- Hollow shaft of a robot joint: it links motor, strain wave gear, brake and encoder.
- Datum: the rear face of the front bearing, z = 0, with +z to the rear. All sizes in mm.
- Ball bearings 15 × 24 × 5 at z = −5 to 0 and 50.5 to 55.5. The rear one takes thrust both ways.
- A lip seal for 15 at −9 to −6, and one for 18 at 26.5 to 29.5.
- Wave generator, bore 17, at 0.5 to 7, pressed on from the front.
- Rotor, bore 33, at 34.5 to 47.5, bonded.
- Brake parts of 15 bore from 55.5 to 62, clamped with 400 N by a circlip 1 thick.
- Encoder ring, bore 14, from 64.1 to 67, under an M14 × 0.5 nut.
- A tube, 11 across, runs through the middle and turns with the joint's output.
- 3,030 rpm; up to 1 N m when the brake catches.

Every neighbour is round and on one axis, so this is a turned part. C45 can be hardened for the seal lips and then ground.

The diameters rise from each end toward a 36 mm collar, against which the rotor is bonded. Everything can thus be slid or pressed on from its own side. The front journal is 15.01 mm for a press fit. Ahead of it the nose drops to 14.96, so the bearing passes the seal's land freely. Behind the rotor a 16.8 mm shoulder locates the rear bearing.

The bore is 11.7 mm, which leaves 0.35 mm a side round the inner tube. The thinnest place under the brake spring's pull is the circlip groove, 14.3 over 11.7 mm: 400 N on 53 mm² is 7.5 MPa. In the journals, 1 N m gives 2.4 MPa of shear. The bore can therefore be this large without overloading the shaft.

CAD program (build123d, mm):

```python
"""Motor shaft large. The front bearing's rear face, the brief's z = 0, lies at z = -54 here; +z is to the rear in both."""

from dataclasses import dataclass
from build123d import *

SHOULDER_OFFSET = 120
SEAM_GAP = 0.3  # between a housing and the port that turns against it
BAND_T, SLIDE_RING_T = 1, 0.5
BEAD_H = 1.8
SLIP = 0.02  # a side, off each spigot and bonded shaft
BULKHEAD = 3
JOURNAL_D = 15
BEARING_W = 5
JOURNAL_R = (JOURNAL_D + 0.01) / 2
LOCK_T = 1.5
PRELOAD_H = 1
SHAFT_BORE, CAM_SEAT_D, SEAL_LAND_D, ENCODER_SEAT_D, ROTOR_OVERHANG = 11.7, 17, 18, 14, 0.5
SEAL_W = 3
TUBE_BEARING_W = 3
TAB_BEND = 2
BUNDLE_D = 3.2
SHIELD_T = 2.5
SHIELD_PILOT = 1.5
SHIELD_FLOOR = 1
COLLAR_H = 1.5
STAR_T = 1.2
SHIM_T = 0.5
CIRCLIP_T = 1
CIRCLIP_GROOVE = 14.3
CIRCLIP_LAND = 1.1
WAVE_H = 2.8
RING_H = 2.9
RING_HUB = 0.4
PLATE_POST = 11
PLATE_T = 2
BOARD_POST = 8
BOARD_T = 1.6


@dataclass(frozen=True)
class Size:
    """One size of joint. The origin is where the port's axis meets the joint's; +z is toward the cap, +x toward the port."""

    name: str
    radius: float
    out: float  # to the housing's output end
    port: float  # to the port's face
    top: float  # to the cap's crown
    rim: float  # to the sloping rim, on the axis
    slope: float
    post_r: float
    band: float
    screw_at: float  # from the port's face to its screws, 1.5 diameters at least
    seam_r: float  # bore of the port
    seam_screws: tuple  # count, thread, length
    cap_post: float
    web: float  # from the output end to the ring gear
    flange_t: float
    gear: tuple  # frame size, outside, ring gear and pitch diameters, length, tooth width
    roller: float  # of the crossed roller bearing
    gear_screws: tuple  # count, thread, length, grip, circle, angle of the first
    output_screws: tuple  # count, circle
    sockets: tuple  # places of the board's sockets: x and the three y of the port's row, x and the two y of the bore's row
    motor: tuple  # outside diameter, stack, end winding, stator bore, rotor bore, slots, poles

    neck_r = property(lambda j: j.radius - BAND_T - SLIDE_RING_T)
    collar_r = property(lambda j: j.seam_r + 1)
    mouth_r = property(lambda j: max(j.gear[1] / 2, j.collar_r) + 0.4)
    spigot = property(lambda j: j.flange_t - j.web - SEAM_GAP)
    z_bead = property(lambda j: BEAD_H - j.band)
    stator_r = property(lambda j: j.motor[0] / 2)
    shield_r = property(lambda j: j.post_r + 3.5)
    board_r = property(lambda j: j.post_r + 3.8)
    board_flat = property(lambda j: j.radius - 11.5)
    lane_x = property(lambda j: j.radius - 6.5)
    tab_x = property(lambda j: j.lane_x - BUNDLE_D / 2 - PLATE_T - TAB_BEND)
    z_face = property(lambda j: -j.out - SEAM_GAP)
    z_ring = property(lambda j: -j.out + j.web)
    z_preload = property(lambda j: j.z_ring - BEARING_W - PRELOAD_H)
    z_seal = property(lambda j: j.z_preload - SEAL_W)
    z_end = property(lambda j: j.z_ring - j.flange_t)
    z_seat = property(lambda j: j.z_ring + j.gear[4])
    z_floor = property(lambda j: j.z_seat + BULKHEAD)
    z_stack = property(lambda j: j.z_floor + 1 + j.motor[2])
    z_sleeve = property(lambda j: j.z_stack + j.motor[1] + j.motor[2] + 1 + SHIELD_PILOT)
    z_shield = property(lambda j: j.z_sleeve + SHIELD_T)
    z_collar = property(lambda j: j.z_shield - SHIELD_FLOOR)
    z_lock = property(lambda j: j.z_collar - BEARING_W - LOCK_T)
    z_star = property(lambda j: j.z_collar + COLLAR_H)
    z_circlip = property(lambda j: j.z_star + STAR_T + WAVE_H + 2 * SHIM_T)
    z_encoder = property(lambda j: j.z_circlip + CIRCLIP_T + CIRCLIP_LAND)
    z_plate = property(lambda j: j.z_shield + PLATE_POST)
    z_deck = property(lambda j: j.z_plate + PLATE_T)
    z_board = property(lambda j: j.z_deck + BOARD_POST)
    z_boss = property(lambda j: j.z_board + BOARD_T + j.cap_post)
    z_output = property(lambda j: j.z_plate + TUBE_BEARING_W + RING_HUB)
    tube_l = property(lambda j: j.z_output + RING_H - j.z_end)


LARGE = Size("large", radius=45, out=58, port=SHOULDER_OFFSET - 58 - SEAM_GAP, top=54, rim=33.5, slope=16, post_r=37.5, band=9, screw_at=4.5,
             seam_r=40, seam_screws=(8, 3, 8), cap_post=20, web=4, flange_t=14, gear=(17, 80, 60, 43.2, 26.5, 6.5), roller=3.5,
             gear_screws=(12, 3, 25, 19.5, 74, 15), output_screws=(12, 54), sockets=(26.5, (12.6, -1, -12.2), -21, (4.6, -9)), motor=(60, 12, 4.5, 43, 33, 18, 20))
CUT = Mode.SUBTRACT


def section(points):
    """Half a section about z, from corners (r, z) or (r, z, radius)."""
    with BuildSketch(Plane.XZ) as sketch:
        Polygon(*[p[:2] for p in points], align=None)
        for r, z, radius in (p for p in points if len(p) == 3):
            fillet(sketch.vertices().sort_by_distance((r, z, 0))[0], radius)
    return sketch.sketch


def sleeve(inner_r, outer_r, low, high):
    return [(inner_r, low), (outer_r, low), (outer_r, high), (inner_r, high)]


def shaft_front(j):
    """The front seal's land, which the bearing passes freely; journal, wave generator's seat and second seal land, up to the rotor's collar."""
    tip, cam, collar = j.z_seal + 0.4, j.z_ring + 0.5 + j.gear[5], j.z_stack - ROTOR_OVERHANG - 1.5
    nose, r, seat, land = JOURNAL_D / 2 - SLIP, JOURNAL_R, CAM_SEAT_D / 2 + 0.015, SEAL_LAND_D / 2
    return [(nose - 0.4, tip), (nose, tip + 1.1), (nose, j.z_ring - BEARING_W), (r, j.z_ring - BEARING_W), (r, j.z_ring), (seat - 0.15, j.z_ring),
            (seat, j.z_ring + 0.4), (seat, cam), (land, cam + 1.2), (land, collar), (j.motor[4] / 2 + 1.5, collar)]


def shaft_rear(j):
    """From the collar on: rotor seat, rear journal with the brake, encoder seat."""
    low, high, bearing = j.z_stack - ROTOR_OVERHANG, j.z_stack + j.motor[1] + ROTOR_OVERHANG, j.z_collar - BEARING_W
    rotor, r, end = j.motor[4] / 2 - SLIP, JOURNAL_R, ENCODER_SEAT_D / 2 - SLIP
    return [(j.motor[4] / 2 + 1.5, low), (rotor, low), (rotor, high), (r + 0.9, high + 0.3), (r + 0.9, bearing), (r, bearing),
            (r, j.z_encoder - 0.3), (r - 0.15, j.z_encoder), (end, j.z_encoder), (end, j.z_encoder + RING_H - 0.3), (end - 0.2, j.z_encoder + RING_H)]


j = LARGE

outside = shaft_front(j) + shaft_rear(j)
with BuildPart() as shaft:
    revolve(section([*outside, (SHAFT_BORE / 2, outside[-1][1]), (SHAFT_BORE / 2, outside[0][1])]), Axis.Z)
    revolve(section(sleeve(CIRCLIP_GROOVE / 2, JOURNAL_D, j.z_circlip - 0.1, j.z_circlip + CIRCLIP_T)), Axis.Z, mode=CUT)  # DIN 471

result = shaft.part
```
